- The stiff back of a washer's control panel: it holds display and keys behind a printed film. 300 a year.
- Datum: the panel's centre on its outer face; u across, v up.
- It lies in a hood recess, 141 x 81 with corners of 8.5. Behind it the hood is open from u -61 to 61 and v -35 to 38.
- Display: centred at v 18; bezel 103 x 27, standing 7.2 off its board; M3 holes on 113 x 31.
- Key board: centred at v -19; four switches, 8 high, on a pitch of 32; M3 holes on 64 x 19.
- Keys: ovals, 28 x 14. The film over them must flex to work the switches.
- Fingers press with some 10 N.
- No screw may show from outside.

The film needs a flat, stiff back with accurate openings. A 1.5 mm sheet of aluminium 5052, laser-cut and anodised, gives that without any bend. At 140 x 80 with 8 mm corners it has 0.5 of play all round in the recess.

The plate's own fasteners are pressed in and hidden by the film. Four M3 studs at (±64.5, ±29) pass through the hood beside its opening, and eight standoffs carry the two boards.

The standoffs put both boards 8 behind the outer face. The switches then end level with that face, just under the film. The display's bezel enters its 104 x 28 opening and stops 0.8 below the face, which leaves room for a thin window.

Each key gets a slot of 29 x 18, larger than its oval, so that the film can bend round the finger. Webs of 3 mm remain between the slots, and 14 mm between keys and display.

The model, in CadQuery:

```python
"""Panel plate."""

import cadquery as cq


def pair(middle, pitch):
    return [middle - pitch / 2, middle + pitch / 2]


def corners(x, y, across, along):
    return [(u, v) for v in pair(y, along) for u in pair(x, across)]


CLINCH = {3: 4.2, 4: 5.4}  # holes for self-clinching nuts and standoffs
SHEET = 1.5
PANEL_W = 140
PANEL_H = 80
PANEL_R = 8
DISPLAY_V = 18
KEY_V, KEY_PITCH, KEY_W, KEY_H = -19, 32, 28, 14
KEYS = [((k - 1.5) * KEY_PITCH, KEY_V) for k in range(4)]
PANEL_STUDS = corners(0, 0, 129, 58)
BEZEL_W = 103
BEZEL_H = 27
LCD_HOLES = corners(0, 0, 113, 31)
KEY_BOARD_HOLES = corners(0, 0, 2 * KEY_PITCH, 19)
PANEL_POSTS = [(u, v + DISPLAY_V) for u, v in LCD_HOLES] + [(u, v + KEY_V) for u, v in KEY_BOARD_HOLES]

window = (
    cq.Workplane("XY")
    .center(0, DISPLAY_V)
    .rect(BEZEL_W + 1, BEZEL_H + 1)
    .extrude(-SHEET)
    .edges("|Z")
    .fillet(1)
)

plate = (
    cq.Workplane("XY")
    .rect(PANEL_W, PANEL_H)
    .extrude(-SHEET)
    .edges("|Z")
    .fillet(PANEL_R)
    .cut(window)
    .faces(">Z")
    .workplane(origin=(0, 0, 0))
    .pushPoints(KEYS)  # room for the overlay to flex
    .slot2D(KEY_W + 1, KEY_H + 4)
    .cutThruAll()
    .pushPoints(PANEL_POSTS)
    .hole(CLINCH[3])
    .pushPoints(PANEL_STUDS)
    .hole(3)
)

result = plate
```
